- Closes the outer side and half the belly of a robot thumb's base segment. Datum: the thumb's root in its middle plane; x sideways, then (outward, up). Sizes in mm.
- Metal frame: flat flank at x = 10, with M1.6 threads along x at (5.3, 18.1) and (31.3, 29.9).
- Two pivot pins, at (1.6, −0.9) and (39.9, 35.8), end at x = 9.9. They are only lightly pressed in, and must be kept from creeping out.
- A matching cover on the other side meets this one at the middle plane.
- The bracket that carries the thumb reaches in through the belly near the root, up to 6.2 from the middle plane. The thumb tilts on it from −23° to 27°.
- Must stand handling and light knocks.
- In view; dry indoor use. 300 a year.

The frame already carries the load, so this is a thin skin of PC-ABS, moulded in a soft tool.

Its flat side is 1.5 mm thick and lies directly on the frame's flank. That places its inner face 0.1 mm from the ends of the pivots, so it shuts them in without clips. Two countersunk M1.6 screws hold it, and their heads leave 0.7 mm of plastic beneath.

Toward the belly the side rounds in to the middle plane. The edge stops 0.1 mm short of the middle, so the cover seats on the frame before it can touch its partner. Near the root the belly is notched, with drafted edges, for the bracket to move through. A band 0.5 mm high runs along the belly, and the outer edge has a 0.45 mm chamfer.

The screw holes are drilled in a jig.

The outline draws in by 1° toward the outer face, and so does the band's end toward the tip. The thin flat side could do without this draft, but where the belly ends toward the thumb's tip the edge is 11 mm deep along the pull, and if straight would drag in the tool. So would the band's end, a low step that runs 8 mm along the pull. The draft comes to 0.2 mm over the deeper one.

The part in CadQuery (millimetres):

```python
"""Thumb cover."""

import math
import cadquery as cq

COVER_HOLE = 1.8
COVER_SINK = 3.4
DRAFT = 1                                       # degrees
SLOPE = math.tan(math.radians(DRAFT))
THUMB_GAP = 7.2
THUMB_CHAMFER = 0.5
THUMB_SCREWS = [(5.3, 18.1), (31.3, 29.9)]
THUMB_SKIN, THUMB_COVER_WALL, BELLY_FROM = 11.5, 1.5, 3.1
BELLY_SEAM = 0.1                                # each cover stops so short of the middle, so that it seats on the frame
BAND_H, BAND_HALF, BAND_END = 0.6, 8.4, 29      # the raised band along the belly
THUMB_ROWS = [(-9, -7.1, 2.6), (1, -7.3, 2.6), (10, -6, 4.5), (21, -2.8, 10), (33, 2.2, 14), (40, 10, 16), (47, 19.6, 17), (56, 33, 17)]
THUMB_COVER_EDGE = [(-6.8, -8.1, 7), (-4.1, 24, 1.5), (31.2, 40.4, 1.5), (35.6, 38.6, 4), (41.4, 38.8, 3), (44.2, 32.4, 5), (58, 26, 0)]
FAR = 200                                       # well outside every piece


def belt(x, *circles):
    """The outline at x that a belt makes, led anticlockwise round circles (u, v, r). A negative r is a hollow, 0 a corner."""
    spans = []
    for (u0, v0, r0), (u1, v1, r1) in zip(circles, circles[1:] + circles[:1]):
        heading = math.atan2(v1 - v0, u1 - u0) - math.asin((r1 - r0) / math.hypot(u1 - u0, v1 - v0))
        left = cq.Vector(-math.sin(heading), math.cos(heading))
        spans.append((cq.Vector(u0, v0) - left * r0, cq.Vector(u1, v1) - left * r1))
    start = spans[0][0]
    path = cq.Workplane("YZ", origin=(x, 0, 0)).moveTo(start.x, start.y)
    for (_, b), (c, _) in zip(spans, spans[1:] + spans[:1]):
        path = path.lineTo(b.x, b.y)
        if (c - b).Length > 1e-6:
            path = path.tangentArcPoint((c.x, c.y), relative=False)
    return path.close().val()


def eased(before, corner, after):
    """The belt circle that rounds a polygon's corner (u, v, r)."""
    at, r = cq.Vector(*corner[:2]), corner[2]
    a, b = (cq.Vector(*before[:2]) - at).normalized(), (cq.Vector(*after[:2]) - at).normalized()
    if not r:
        return corner
    centre = at + (a + b).normalized() * (r / math.sin(math.acos(a.dot(b)) / 2))
    return centre.x, centre.y, math.copysign(r, b.cross(a).z)


def rounded(x, *corners, inset=0):
    """A polygon at x whose corners (u, v, r) are rounded, each by its own radius. With an inset, it is drawn so far inside."""
    if sum(a[0] * b[1] - b[0] * a[1] for a, b in zip(corners, corners[1:] + corners[:1])) < 0:
        corners = corners[::-1]
    circles = [eased(corners[k - 1], (*c[:2], c[2] or inset), corners[(k + 1) % len(corners)]) for k, c in enumerate(corners)]
    return belt(x, *((u, v, r - inset) for u, v, r in circles))


def even(rows, count):
    """Rows at even steps, on curves that pass through the given ones and never overshoot them."""
    steps = [math.hypot(b[0] - a[0], b[1] - a[1]) for a, b in zip(rows, rows[1:])]
    rates = [[(v - u) / h for u, v in zip(a, b)] for a, b, h in zip(rows, rows[1:], steps)]
    slopes = [rates[0], *([2 * p * q / (p + q) if p * q > 0 else 0 for p, q in zip(a, b)] for a, b in zip(rates, rates[1:])), rates[-1]]
    out = []
    for i in range(count):
        s, k = i * sum(steps) / (count - 1), 0
        while k < len(steps) - 1 and s > steps[k]:
            s, k = s - steps[k], k + 1
        t, h = s / steps[k], steps[k]
        out.append([(1 + 2 * t) * (1 - t) ** 2 * a + t * (1 - t) ** 2 * h * p + t * t * (3 - 2 * t) * b + t * t * (t - 1) * h * q
                    for a, b, p, q in zip(rows[k], rows[k + 1], slopes[k], slopes[k + 1])])
    return out


def thumb_skin(wall=0):
    """One side of the thumb, flat where the frame lies and rounding in toward the belly; with a wall, the room inside."""
    rows, wires = even(THUMB_ROWS, 15), []
    for (y, low, rise), before, after in zip(rows, [rows[0]] + rows, rows[1:] + [rows[-1]]):
        steep = math.hypot(1, (after[1] - before[1]) / (after[0] - before[0]))
        side, inner, bottom, top = THUMB_SKIN - wall, -1 - bool(wall), low + wall * steep * 0.9, 60 + wall
        flat = low + rise + wall * 0.2
        lean = 0.04 * steep * side
        belly = [(inner, bottom - 0.05), (0.8 * side, bottom + lean * 0.6), (side, bottom + 0.3 * (flat - bottom)), (side, flat)]
        section = cq.Workplane("XZ", origin=(0, y, 0)).bezier(belly).lineTo(side, top).lineTo(inner, top).close()
        wires.append(section.val())
    return cq.Workplane(obj=cq.Solid.makeLoft(wires))


def thumb_cover_outside():
    """A thumb cover's skin and the band on its belly, within its chamfered outline. The outline and the band's end draw in by their draft toward the outer face."""
    band_plan = [(-1, -FAR), (BAND_HALF, -FAR), (BAND_HALF, BAND_END - (BAND_HALF + 1) * SLOPE), (-1, BAND_END)]
    band = thumb_skin(-BAND_H).intersect(
        cq.Workplane("XY", origin=(0, 0, -FAR / 2)).polyline(band_plan).close().extrude(FAR)
    )
    edge = [*THUMB_COVER_EDGE, (THUMB_COVER_EDGE[-1][0], THUMB_COVER_EDGE[0][1] - 0.4, 0)]
    outer = THUMB_SKIN + 0.05
    lean = (outer - THUMB_CHAMFER - BELLY_SEAM) * SLOPE
    outlines = [
        rounded(BELLY_SEAM, *edge),
        rounded(outer - THUMB_CHAMFER, *edge, inset=lean),
        rounded(outer, *edge, inset=lean + THUMB_CHAMFER),
    ]
    return cq.Workplane(obj=cq.Solid.makeLoft(outlines, True)).intersect(thumb_skin().union(band))


def bracket_way():
    """The notch in the thumb's belly that the bracket swings through."""
    end = BELLY_FROM - (THUMB_GAP + 1) * SLOPE
    return (
        cq.Workplane("YZ", origin=(-1, 0, 0))
        .polyline([(-40, -30), (BELLY_FROM, -30), (BELLY_FROM, 2), (-40, 2)]).close()
        .workplane(offset=THUMB_GAP + 1)
        .polyline([(-40, -30), (end, -30), (end, 2), (-40, 2)]).close()
        .loft()
    )


result = (
    thumb_cover_outside()
    .cut(thumb_skin(THUMB_COVER_WALL))
    .cut(bracket_way())
    .copyWorkplane(cq.Workplane("YZ", origin=(THUMB_SKIN, 0, 0)))
    .pushPoints(THUMB_SCREWS)
    .cskHole(COVER_HOLE, COVER_SINK, 90)
)
```
